- Holds the front of a helicopter's thin body shell to the frame.
- Datum: centreline y = 0; z = 0 at the underside of two frame beams; x = 0 at their front screw holes, x aft.
- Beams: 8 mm wide, at y = ±30, ending at x = −6, with M3 threads from below at x = 0.
- Shell: 1.6 mm skin, held by one M4 screw on each side. The screws meet the outer surface at about (−24, ±45.6, 1), square to it; outward direction (−0.49, ±0.73, 0.47).
- The shell comes off for servicing, so these two threads see repeated use.
- Load: about 0.5 kg of shell at 14 g, 69 N over both screws.
- 0 to 40 °C, vibration. 50 a year.

The beams offer two upright screws; the shell needs two that point forward, outward and up. The part has to turn one direction into the other. Milling those slanted faces would take extra setups, while powder-printed PA12 makes them at any angle.

A 6 mm plate, 70 × 22 mm, lies against the beams' undersides and ties them together at their free ends. From its front corners two round bosses, 10 mm across, reach out to the skin, each along its own screw. They stop 0.3 mm short of it, so that the shell isn't pushed out of shape before the screw draws it in.

Because the shell comes off for servicing, each boss has a metal M4 insert in a 5 mm bore. Beyond it the hole runs on at 4.4 mm, so a long screw doesn't strike the bottom.

The middle of the plate carries nothing, and a 12 × 40 mm window takes it out.

CAD program (FreeCAD, mm):

```python
"""Nose bridge. Carries the nose of the shell on the free ends of the two frame beams."""

import FreeCAD as App
import Part
from FreeCAD import Vector
import math

SHELL_ROWS = [
    (-455, 210, 226, 238, 267, 14, 31, 18),
    (-415, 189, 225, 241, 303, 28, 60, 38),
    (-370, 185, 232, 250, 333, 42, 82, 48),
    (-312, 184, 243, 264, 364, 54, 100, 53),
    (-275, 166, 251, 279, 383, 62, 109, 55),
    (-235, 147, 253, 300, 399, 78, 117, 57),
    (-180, 142, 249, 326, 417, 92, 124, 59),
    (-110, 140, 239, 342, 433, 98, 129, 61),
    (-10, 139, 227, 350, 446, 99, 130, 62),
    (105, 139, 217, 357, 452, 99, 129, 61),
    (150, 142, 217, 356, 453, 94, 126, 59),
    (200, 176, 236, 350, 454, 86, 119, 56),
    (250, 217, 268, 356, 453, 74, 109, 52),
    (295, 248, 293, 362, 450, 60, 98, 47),
    (355, 266, 308, 358, 439, 47, 83, 41),
    (420, 269, 314, 350, 420, 38, 68, 35),
    (470, 270, 316, 345, 400, 34, 59, 32),
    (512, 270, 317, 344, 387, 31, 53, 30),
    (560, 272, 318, 344, 383, 29, 49, 29),
    (650, 283, 322, 346, 378, 26, 42, 26),
    (756, 301, 328, 348, 374, 22, 32, 22),
]
SHELL_WALL = 1.6
SHELL_DRAFT = 4
FLANK_TUCK = 0.97  # width at the lower crease over that at the upper one
NOSE_POST = (-402, 291)
CROSS_BAR = 8
CROSS_BAR_Z = 286
NOSE_BEAM_Y = 30
NOSE_BEAM_Z = CROSS_BAR_Z + CROSS_BAR / 2
NOSE_POST_SCREW = -378
X = Vector(1, 0, 0)
BOTH = (1, -1)
CLEAR = {2: 2.4, 2.5: 2.9, 3: 3.4, 4: 4.5, 5: 5.5, 6: 6.6}


def frame(at, z):
    """The place with its origin at a point and its z axis one way."""
    return App.Placement(at, App.Rotation(X, z.cross(X), z, "ZXY"))


def window(x0, x1, y0, y1, r, thickness):
    """A block below z = 0 with rounded upright edges."""
    block = Part.makeBox(x1 - x0, y1 - y0, thickness, Vector(x0, y0, -thickness))
    return block.makeFillet(r, [e for e in block.Edges if e.BoundBox.ZLength > thickness / 2])


def plate(face, thickness, holes=(), windows=()):
    """A flat piece with round holes (d, x, y) and windows."""
    drills = [Part.makeCylinder(d / 2, thickness + 2, Vector(x, y, -thickness - 1)) for d, x, y in holes]
    return window(*face, thickness).cut([*drills, *(window(*w, thickness) for w in windows)])


def shell_row(x):
    """The shell's sizes at x, on curves that pass through its rows and never overshoot them."""
    k = min(max(sum(r[0] <= x for r in SHELL_ROWS) - 1, 0), len(SHELL_ROWS) - 2)

    def rate(i, j):
        i = min(max(i, 0), len(SHELL_ROWS) - 2)
        return (SHELL_ROWS[i + 1][j] - SHELL_ROWS[i][j]) / (SHELL_ROWS[i + 1][0] - SHELL_ROWS[i][0])

    def slope(i, j):
        p, q = rate(i - 1, j), rate(i, j)
        return 2 * p * q / (p + q) if p * q > 0 else 0

    a, b = SHELL_ROWS[k : k + 2]
    h = b[0] - a[0]
    t = (x - a[0]) / h
    return [(1 + 2 * t) * (1 - t) ** 2 * a[j] + t * (1 - t) ** 2 * h * slope(k, j) + t * t * (3 - 2 * t) * b[j] + t * t * (t - 1) * h * slope(k + 1, j) for j in range(1, 8)]


def shell_corners(x):
    """The six corners of the right half's section at x, from keel to back."""
    keel, low, high, back, belly, flank, shoulder = shell_row(x)
    lean = math.tan(math.radians(SHELL_DRAFT))
    return [Vector(x, y, z) for y, z in ((0, keel), (belly, keel + lean * belly), (FLANK_TUCK * flank, low), (flank, high), (shoulder, back - lean * shoulder), (0, back))]


def shell_curves(corners):
    """Control points of a section: full curves at belly and shoulder, and a soft crease above and below the flank."""
    c = corners
    b, d, e = (c[i] + (c[i + 1] - c[i]) * share for i, share in ((1, 0.65), (2, 0.5), (3, 0.22)))
    a, f = (c[i] + (c[j] - c[i]) * (0.5 * c[i].y / (c[i].y - c[j].y)) for i, j in ((1, 0), (4, 5)))
    return [(c[0], a), (a, c[1], b), (b, c[2], c[2], d), (d, c[3], c[3], e), (e, c[4], f), (f, c[5])]


def bezier(points, t):
    return points[0] if len(points) == 1 else bezier([a + (b - a) * t for a, b in zip(points, points[1:])], t)


def skin_at(x, z):
    """The point of the right half at x and z."""
    curve = next(c for c in shell_curves(shell_corners(x)) if z <= c[-1].z)
    low, high = 0, 1
    for _ in range(30):
        t = (low + high) / 2
        if bezier(curve, t).z < z:
            low = t
        else:
            high = t
    return bezier(curve, low)


def skin_normal(x, z):
    return (skin_at(x, z + 0.5) - skin_at(x, z - 0.5)).cross(skin_at(x + 1, z) - skin_at(x - 1, z)).normalize()


NOSE_SPOT, NOSE_OUT = skin_at(*NOSE_POST), skin_normal(*NOSE_POST)


def sided(v, side):
    return Vector(v.x, side * v.y, v.z)


NOSE_BRIDGE = Vector(NOSE_POST_SCREW, 0, NOSE_BEAM_Z)

part = plate((-17, 5, -NOSE_BEAM_Y - 5, NOSE_BEAM_Y + 5, 4), 6, [(CLEAR[3], 0, side * NOSE_BEAM_Y) for side in BOTH], [(-12, 0, -20, 20, 4)])

post = Part.makeCylinder(5, 14, Vector(0, 0, -16)).fuse(Part.makeCone(5, 4.2, 2, Vector(0, 0, -2)))
bore = Part.makeCylinder(2.5, 7, Vector(0, 0, -7)).fuse(Part.makeCylinder(2.2, 4, Vector(0, 0, -11)))
for side in BOTH:
    place = frame(sided(NOSE_SPOT - NOSE_OUT * (SHELL_WALL + 0.3) - NOSE_BRIDGE, side), sided(NOSE_OUT, side)).toMatrix()
    part = part.fuse(post.transformed(place)).removeSplitter()
    part = part.cut(bore.transformed(place))

result = part
Part.show(result)
```
